Ten of these are needed a year. Each carries the roller that holds up the top run of a rubber track on a firefighting robot.

- Datum: the outer face of the inner frame, a 6 mm plate with a 16 mm reamed hole. Behind it lies a 4 mm hull wall with an 11 mm hole, reached from inside.
- The outer frame's inner face is 215 mm out. It has a 9 mm hole, and a screw comes through it from outside.
- The roller is acetal, 110 mm long, bore 20.2 mm, with its middle 101 mm out. It turns on the post without a bearing and must be kept in place along it.
- Load: 400 N across the roller, from the belt's peak pull of 2.1 kN bent by 9.4 degrees, plus the belt's weight.
- Water, grit and no lubrication.
- The roller goes on from outside, before the outer frame.

Plain acetal running wet needs a smooth pin that resists rust, so the post is turned from stainless steel 420.

A 15.96 mm pilot, 5.5 mm long, centres it in the inner frame without standing through. A 28 mm collar seats on the frame and ends 45.7 mm out. The 20 mm pin follows, with a groove for a standard 20 x 1.2 circlip 156.3 mm out. That leaves the roller 0.3 mm of play at each end.

Past the groove the post tapers to 16 mm, so the roller slides on easily. It ends flush against the outer frame. An M10 thread in the inner end and an M8 in the outer one hold it at both frames.

Taken as a beam resting on the frames, 400 N gives 21 N m and 27 MPa in the 20 mm pin.

CAD program (CadQuery, mm):

```python
"""Roller post. It lies along z, which points outward from the robot's middle; the inner frame's outer face is at z = 224."""

import cadquery as cq

hull_half = 218
track_x = 325
frame_t, outer_frame_t = 6, 8
frame_face = hull_half + frame_t
plate_x, plate_t = 450, 3
outer_face = plate_x - plate_t
outer_back = outer_face - outer_frame_t
PITCH = {8: 1.25, 10: 1.5}

roller_half = 55
roller_clip = track_x + roller_half + 0.3
shoulder = track_x - roller_half - 0.3
inner_end = hull_half + 0.5

# A pilot in the track frame, a collar, and a 20 mm pin with a DIN 471 groove.
roller_post_profile = [
    (0, inner_end),
    (7.98 - 0.5, inner_end),
    (7.98, inner_end + 0.5),
    (7.98, frame_face),
    (14 - 0.5, frame_face),
    (14, frame_face + 0.5),
    (14, shoulder - 0.5),
    (14 - 0.5, shoulder),
    (9.98, shoulder),
    (9.98, roller_clip),
    (9.5, roller_clip),
    (9.5, roller_clip + 1.3),
    (9.98, roller_clip + 1.3),
    (9.98, roller_clip + 6),
    (8, roller_clip + 10),
    (8, outer_back - 1),
    (8 - 1, outer_back),
    (0, outer_back),
]

piece = cq.Workplane("XZ").polyline(roller_post_profile).close().revolve(360, (0, 0), (0, 1))

# M10 thread in the inner end, M8 in the outer end, each with its tap drill three pitches deeper
for end, m, length in [("<Z", 10, 24), (">Z", 8, 16)]:
    piece = piece.faces(end).workplane().hole(round(m - PITCH[m], 1), length + 3 * PITCH[m])
    piece = piece.faces(end).workplane().hole(m, length)

result = piece
```
